Background: the liquid tank of a drone is filled through a plain PVC pipe, which needs an end that takes a screw cap. The datum is the top of the clamp around the pipe, measured along the pipe's axis.

- The pipe is 36 mm outside and 32.4 mm inside. It stands 30 mm above the datum.
- The fitting rests on the clamp and must stay on for good, without leaking.
- The bought cap has an M36 x 2 internal thread and is 13 mm deep inside. The 4 mm next to its floor has no thread. Its flat gasket is 36 mm outside and 25 mm inside.
- The cap is closed by hand, often with gloves, and must seal.
- Crews pour disinfectant in from a can.
- Keep within 30 mm of the axis, since a cover stands beside it.
- 20 a year.

PVC joins to PVC with solvent cement, so I turn the fitting from PVC bar. It needs no screws or seal on the pipe.

The lower end is a socket 36.1 mm across and 30 mm deep. The 0.1 mm of play leaves room for cement, and a 0.6 mm lead-in helps it over the pipe. The body is 41 mm across, which leaves a wall of about 2.5 mm.

The M36 x 2 thread starts after a 4 mm relief, 33 mm across, where the tool can run out. In all the fitting is 58 mm high.

Hand force must squeeze the gasket, so the end face is only a ring 1.5 mm wide. Inside that ring a 45° cone leads down to the 25 mm bore, which helps pouring. The bore matches the gasket, and the step above the socket stops the pipe.

The model, in build123d:

```python
"""Filler neck. A socket on the pipe's end, threaded for the cap; z = 0 is its seat on top of the clamp."""

from build123d import *

SEAT_LAND = 1.5
FILLER_NECK_D, FILLER_NECK_H = 41, 44
FILLER_SOCKET_D, FILLER_SOCKET_L, FILLER_LEAD_IN, FILLER_MOUTH = 36.1, 30, 0.6, 25
FILLER_THREAD_D, FILLER_PITCH, FILLER_THREAD_L, FILLER_RELIEF = 36, 2, 14, 4
FILLER_TOP = FILLER_NECK_H + FILLER_THREAD_L

thread, body, socket, bore = FILLER_THREAD_D / 2, FILLER_NECK_D / 2, FILLER_SOCKET_D / 2, FILLER_MOUTH / 2
relief, lip = thread - 0.75 * FILLER_PITCH, thread - 1.5
with BuildPart() as neck:
    with BuildSketch(Plane.XZ):
        Polygon((bore, FILLER_SOCKET_L), (socket, FILLER_SOCKET_L), (socket, FILLER_LEAD_IN), (socket + FILLER_LEAD_IN, 0), (body, 0), (body, FILLER_NECK_H),
                (relief, FILLER_NECK_H), (relief, FILLER_NECK_H + FILLER_RELIEF), (thread, FILLER_NECK_H + FILLER_RELIEF), (thread, FILLER_TOP - 1.5),
                (lip, FILLER_TOP), (lip - SEAT_LAND, FILLER_TOP), (bore, FILLER_TOP - (lip - SEAT_LAND - bore)), align=None)
    revolve(axis=Axis.Z)

result = neck.part
```
